- Guides the rod of a small air cylinder, stops the piston at one end of its travel and keeps the rod seal in its pocket.
- Datum: the face that the piston strikes, z pointing away from the piston.
- Rod: 3.96 mm, ground stainless steel, slides 4.27 mm. It is already in place when this part goes in.
- Housing: M8 × 0.5 thread up to z 3.7, a 7.5 mm bore to z 4.5, then a 60° cone down to a 6.65 mm pocket that ends at z 7.8.
- Seal: O-ring 4 × 1.5 in that pocket, beyond this part.
- Piston: a 6.5 mm boss lands with up to 76 N.
- Access only from the piston's side, through an 11 mm bore. The part must come out again to change the seal.
- Greased, dry air; 800 a year.

The rod needs a bearing that can also be unscrewed, so this is a threaded bush in phosphor bronze, which runs well against ground stainless steel. It is turned, with cone, thread and bore cut in one chucking to keep them concentric.

The bore is reamed to 4 mm, which gives the rod 0.04 mm of play. Both its ends are chamfered, which leaves 5.2 mm of bearing length. The bush tightens on its cone, which centres it and sets the height of the stop face. The 6.62 mm nose enters the pocket and leaves 2.0 mm for the 1.5 mm seal.

A 1 mm slot across the stop face takes a hollow driver that passes over the rod. The face left for the piston's boss is about 14.7 mm², so 76 N presses with 5 MPa.

The model, in CadQuery:

```python
"""Guide bush, drawn from its stop face.

The cylinder belongs to a gripper: a drive pin in the rod's head swings two jaws. The cylinder opens at the gripper's base,
where a retaining ring in a groove holds its end cap. PIVOT_Z, RING_GROOVE_Z, GLAND_CONE_Z, CAP_Z and BUSH_Z are heights above that base.
"""

import math
import cadquery as cq

M8 = 8
FINE_PITCH = 0.5
M8_CORE = M8 - FINE_PITCH
EDGE = 0.3  # edge break
SEAL_LEAD = 30  # angle of the cones that O-rings pass
PIVOT_Y = 12
PIVOT_Z = 38
RING_GROOVE_Z = 1
GLAND_CONE_Z = 22.8
GLAND_D = 6.65
RING_T = 1
CAP_Z = RING_GROOVE_Z + RING_T  # the air presses cap and ring against the groove's outer flank
CAP_L = 5
BUSH_BORE, BUSH_L, BUSH_THREAD_L = 4, 5.8, 3  # reamed H7; unscrews from the base and frees the rod seal
BUSH_NECK_D, BUSH_D = M8_CORE - 0.2, GLAND_D - 0.03  # below and above its cone
PISTON_L = 7
DRIVER_SLOT, DRIVER_DEPTH = 1, 0.8  # in piston and bush
OPEN, CLOSED = 15, -5  # each jaw from parallel


def drive_height(angle):
    """Height of the drive pin when the jaws stand open by that angle."""
    return PIVOT_Z + PIVOT_Y * math.tan(math.radians(angle))


def cone_length(wide, narrow):
    """Length of a seal's lead-in cone between two diameters."""
    return (wide - narrow) / 2 / math.tan(math.radians(SEAL_LEAD))


ROD_PIN_Z = round(drive_height(CLOSED) - (CAP_Z + CAP_L + PISTON_L), 2)  # closed, the piston rests on the cap
BUSH_Z = round(drive_height(OPEN) - ROD_PIN_Z, 2)  # open, it rests on the bush
BUSH_CONE_Z = GLAND_CONE_Z + cone_length(M8_CORE, BUSH_NECK_D) - BUSH_Z

flank = (M8 - BUSH_NECK_D) / 2
bush = (
    cq.Workplane("XZ")
    .polyline([
        (BUSH_BORE / 2, 0),
        (BUSH_NECK_D / 2, 0),
        (M8 / 2, flank),
        (M8 / 2, BUSH_THREAD_L),
        (BUSH_NECK_D / 2, BUSH_THREAD_L + flank),
        (BUSH_NECK_D / 2, BUSH_CONE_Z),
        (BUSH_D / 2, BUSH_CONE_Z + cone_length(BUSH_NECK_D, BUSH_D)),
        (BUSH_D / 2, BUSH_L),
        (BUSH_BORE / 2, BUSH_L),
    ])
    .close()
    .revolve(360, (0, 0, 0), (0, 1, 0))
    .edges(cq.selectors.RadiusNthSelector(0))
    .chamfer(EDGE)
    .cut(cq.Workplane("XY").box(2 * M8, DRIVER_SLOT, DRIVER_DEPTH, centered=(True, True, False)))
)

result = bush
```
